A radio-controlled carrier has its receiver inside a metal hull, under a deck with a metal frame. Its whip aerial must stand upright outside, behind the deck. Design what holds it.

From the middle of the two fixing points on the hull's upright rear plate:
- Fixings: two M5 threads, 28 mm apart on a level line.
- The plate ends 33 mm above them. Over it is the deck's frame, 2 mm further in than the plate's outer face, with its top at 77 mm.
- The aerial's foot should be about level with the frame's top and at least 30 mm clear of it.
- Aerial: M12 stud, 16 mm long, pointing down; foot 24 mm across; nut 18 mm across flats; 70 g. Its lead leaves downward to a gland 32 mm below the fixings.
- Free width: 60 mm to each side, but for the head of a plate screw, 9 mm across and 4 mm high, which lies 40 mm toward the hull's middle and 23.5 mm up.
- A branch may pull 100 N rearward at the foot.
- Rain and mud; 10 a year.

Everything here can be one strip with one bend: an upright on the plate and a shelf at the top. I use 3 mm 5052-H32, laser-cut and left bare, since it bends without cracking and stands rain.

The upright is 50 mm wide and rises 80 mm above the screws, past the plate's edge and 2 mm clear of the deck. The shelf reaches out 68 mm, with a 12.5 mm hole 45 mm from the plate. The aerial's foot then has 35 mm to the deck's metal, and the 3 mm shelf leaves 13 mm of stud for nut and lead.

A branch's 100 N over 80 mm makes 8 N m, or 137 MPa in the 50 x 3 section less its two screw holes, against a yield of about 190. Below the screws the strip ends after 15 mm, so the gland stays free for a spanner. The shelf's outer corners are rounded to 10 mm, because people walk past them.

CAD program (CadQuery, mm):

```python
"""Aerial bracket. Holds the aerial upright at the deck's level, clear of its metal frame.
The origin is midway between the screws, on the plate's outer face; y is up, and z points away from the plate."""

import cadquery as cq

BRACKET_SCREWS = ((-14, 0), (14, 0))
BRACKET_T = 3
BRACKET_BEND = 4
BRACKET_W, BRACKET_FOOT, BRACKET_H, BRACKET_REACH = 50, 15, 80, 68
AERIAL_OUT = 45
AERIAL_HOLE = 12.5

bracket = (
    cq.Workplane("YZ", origin=(-BRACKET_W / 2, 0, 0))
    .polyline([
        (-BRACKET_FOOT, 0),
        (BRACKET_H, 0),
        (BRACKET_H, BRACKET_REACH),
        (BRACKET_H - BRACKET_T, BRACKET_REACH),
        (BRACKET_H - BRACKET_T, BRACKET_T),
        (-BRACKET_FOOT, BRACKET_T),
    ])
    .close()
    .extrude(BRACKET_W)
    .edges(cq.selectors.NearestToPointSelector((0, BRACKET_H - BRACKET_T, BRACKET_T)))
    .fillet(BRACKET_BEND)
    .edges(cq.selectors.NearestToPointSelector((0, BRACKET_H, 0)))
    .fillet(BRACKET_BEND + BRACKET_T)
    .faces(">Z").edges("|Y")
    .fillet(10)
)

screw_holes = cq.Workplane("XY").pushPoints(BRACKET_SCREWS).circle(5.5 / 2).extrude(BRACKET_T)
aerial_hole = (
    cq.Workplane("XZ", origin=(0, BRACKET_H, AERIAL_OUT))
    .circle(AERIAL_HOLE / 2)
    .extrude(BRACKET_T)
)

result = bracket.cut(screw_holes).cut(aerial_hole)
```
